- Carrier for an aircraft's electronics, wired on the bench and then fitted in front of the pilot.
- Datum: middle of the power board, on the face toward the pilot; u right, v up.
- It screws to two cross tubes with M4 at v = -195 and 225, u = 0, ±225, ±280.
- The four outer screws at v = 225 also hold the two hand consoles, whose 3 mm sheet lies on the tray's face from u = ±194 outward, v = 162 to 245.
- Four posts that carry the pilot pass through at u = ±165, same heights, each 12 × 56. They must not load the tray.
- Units, M4: three computers (u = -105, 0, 105; v = 140; screws ±39), two converters (±195, -85; ±57), a battery (112, -110; ±47).
- Two stacked boards, 180 × 110, on six standoffs.
- A display and three antennas need a level seat at v = 305, up to 78 deep toward the pilot.
- Units total 2.3 kg; 3 g.
- Six a year.

Everything has to be wired outside the cabin, so one piece carries it all. It is 2 mm 5052-H32, cut by laser with every hole and bent once.

The panel is 600 × 530, wide enough for the outer screws at ±280. Its top folds toward the pilot into a shelf 344 wide and 78 deep, which seats the display and antennas without a bracket.

The posts pass through slots of 24 × 68. That leaves 6 mm all round, so the pilot's weight goes straight to the cross tubes and the welds at the posts' feet have room.

The units screw into clinch nuts, because nobody can reach behind the tray once it is in. At 3 g they pull with about 70 N in all, which the ten M4 screws into the cross tubes hold easily. Four round windows, 80 to 120 mm across, take out metal where no screw needs it.

The part in OpenSCAD (millimetres):

```openscad
/*
Avionics tray.

x points away from the pilot, y to his left, z up. The brief's datum lies at (248, 0, 265); places on the shelf are plain x and y.
*/

$fn = 96;
SMALL_FN = 32;  // screw holes, lead holes and slot corners
LAP = 1;  // the bend runs this far into the flat sheets

SCREW_HOLE = 4.5;
CLINCH_HOLE = 5.4;
TRAY_X = 250;
TRAY_T = 2;
TRAY_HALF = 300;
TRAY_Z = [25, 555];
TRAY_BEND = 2;
SHELF_Z = 570;
SHELF_X = 172;
SHELF_HALF = 172;
TRAY_BEAM_Z = [70, 490];
TRAY_SCREWS = [-280, -225, 0, 225, 280];
POST_SPAN = 165;
POST_SLOT = [24, 68];
PANEL_Z = 265;  // middle of the power board; places on the tray count from it, x to the pilot's right
BOARD_W = 180;
BOARD_H = 110;
BOARD_SCREWS = [for (k = [-1, 0, 1], j = [-1, 1]) [k * (BOARD_W / 2 - 6), j * (BOARD_H / 2 - 6)]];
COMPUTER = [80, 64, 52];
COMPUTER_AT = [for (x = [-105, 0, 105]) [x, 140]];
CONVERTER = [70, 100, 36];
CONVERTER_AT = [for (x = [-195, 195]) [x, -85]];
BACKUP = [72, 80, 46];
BACKUP_AT = [112, -110];
EAR = 7;
TRAY_WINDOWS = [[-220, 75, 120], [220, 75, 120], [0, -120, 100], [-105, -120, 80]];
DISPLAY_AT = [200, 0];
ANTENNA_AT = [for (y = [140, 85, -120]) [205, y]];
DISPLAY_SCREW = 50;
LEAD_HOLE = 12;
SIDES = [1, -1];  // left, right

function unit_screws(size, at) = [for (k = SIDES) [at[0], at[1] + k * (size[1] / 2 + EAR)]];

function arc(r, from, to, steps = 24) =
    [for (i = [0:steps]) let (a = from + (to - from) * i / steps) r * [cos(a), sin(a)]];

UNIT_SCREWS = [
    for (at = COMPUTER_AT) each unit_screws(COMPUTER, at),
    for (at = CONVERTER_AT) each unit_screws(CONVERTER, at),
    each unit_screws(BACKUP, BACKUP_AT)
];
DISPLAY_SCREWS = [for (k = SIDES) [DISPLAY_AT[0], DISPLAY_AT[1] + k * DISPLAY_SCREW]];
TRAY_SEATS = [for (z = TRAY_BEAM_Z, y = TRAY_SCREWS) [-y, z - PANEL_Z]];
POST_SLOTS = [for (z = TRAY_BEAM_Z, y = [POST_SPAN, -POST_SPAN]) [-y, z - PANEL_Z]];
// each hole is [x, y, diameter]
TRAY_HOLES = [
    for (p = TRAY_SEATS) [p[0], p[1], SCREW_HOLE],
    for (p = BOARD_SCREWS) [p[0], p[1], 4.2],
    for (p = UNIT_SCREWS) [p[0], p[1], CLINCH_HOLE]
];
SHELF_HOLES = [
    for (p = concat([DISPLAY_AT], ANTENNA_AT)) [p[0], p[1], LEAD_HOLE],
    for (p = DISPLAY_SCREWS) [p[0], p[1], CLINCH_HOLE]
];

// where the bend meets the flat sheets
BEND_R = TRAY_BEND + TRAY_T;
BEND_X = TRAY_X - BEND_R;
BEND_Z = SHELF_Z - BEND_R;

module rounded_rectangle(size, r) {
    offset(r = r) square([size[0] - 2 * r, size[1] - 2 * r], center = true);
}

module holes(list) {
    for (h = list) translate([h[0], h[1]]) circle(d = h[2]);
}

// Seen by the pilot: x to his right, y up.
module tray_sheet() {
    difference() {
        union() {
            translate([0, (TRAY_Z[0] + TRAY_Z[1]) / 2 - PANEL_Z])
                rounded_rectangle([2 * TRAY_HALF, TRAY_Z[1] - TRAY_Z[0]], 10);
            translate([-SHELF_HALF, TRAY_Z[0] - PANEL_Z])
                square([2 * SHELF_HALF, BEND_Z - TRAY_Z[0]]);
        }
        for (p = POST_SLOTS) translate(p) rounded_rectangle(POST_SLOT, 4, $fn = SMALL_FN);
        holes(TRAY_WINDOWS);
        holes(TRAY_HOLES, $fn = SMALL_FN);
    }
}

module shelf_sheet() {
    difference() {
        translate([SHELF_X, -SHELF_HALF]) square([BEND_X - SHELF_X, 2 * SHELF_HALF]);
        holes(SHELF_HOLES, $fn = SMALL_FN);
    }
}

// The section of the bend, x and z from its centre.
module bend_section() {
    polygon(concat(
        [[BEND_R, -LAP]],
        arc(BEND_R, 0, 90),
        [[-LAP, BEND_R], [-LAP, TRAY_BEND]],
        arc(TRAY_BEND, 90, 0),
        [[TRAY_BEND, -LAP]]
    ));
}

union() {
    translate([TRAY_X, 0, PANEL_Z]) rotate([90, 0, -90])
        linear_extrude(height = TRAY_T) tray_sheet();
    translate([BEND_X, 0, BEND_Z]) rotate([90, 0, 0])
        linear_extrude(height = 2 * SHELF_HALF, center = true) bend_section();
    translate([0, 0, SHELF_Z - TRAY_T])
        linear_extrude(height = TRAY_T) shelf_sheet();
}
```
